Behind the screen of a magnetic drawing board, this sheet closes a 181 × 122 mm honeycomb filled with isoparaffin and magnetic powder. It is bonded to the cell ends and, in the same plane, to the 3 mm rim of a 188 × 129 mm front sheet, and the panel drops into a pocket of 188.5 × 129.5 mm with R0.5 corners and an opening of 175 × 116 mm behind it. An eraser magnet must pass as close to the cells as possible, a palm may press the screen with 50 N, and 200,000 are made a year.

The sheet pulls two ways: it is a skin of the sandwich that carries the palm, and it is also distance between the magnet and the powder. PET film 0.3 mm thick is the compromise. It stands up to the oil, and bonded to the honeycomb it works in tension while the front sheet is compressed.

The outline is a plain 188 × 129 mm rectangle with R0.5 corners. It matches the front sheet's rim, so the bond runs out to the edge, and it leaves 0.25 mm a side in the pocket. A flat piece with no holes can be cut on a steel-rule die.

CAD program (FreeCAD, mm):

```python
"""Back sheet."""

import FreeCAD as App
import Part
from FreeCAD import Vector

WINDOW_W = 164
STROKE = WINDOW_W
ARM_W = 10
WELL_W, WELL_H = STROKE + ARM_W + 1, 116
SEAT_LAP = 3
PANEL_RIM = 3
PANEL_R = 0.5
BACK_T = 0.3
TRAY_GAP = 0.5
CORE_W, CORE_H = WELL_W + 2 * SEAT_LAP, WELL_H + 2 * SEAT_LAP
PANEL_W, PANEL_H = CORE_W + 2 * (TRAY_GAP + PANEL_RIM), CORE_H + 2 * (TRAY_GAP + PANEL_RIM)

sheet = Part.makeBox(PANEL_W, PANEL_H, BACK_T, Vector(-PANEL_W / 2, -PANEL_H / 2, 0))
corners = [e for e in sheet.Edges if abs(e.tangentAt(e.FirstParameter).z) > 0.99]
result = sheet.makeFillet(PANEL_R, corners)
Part.show(result)
```
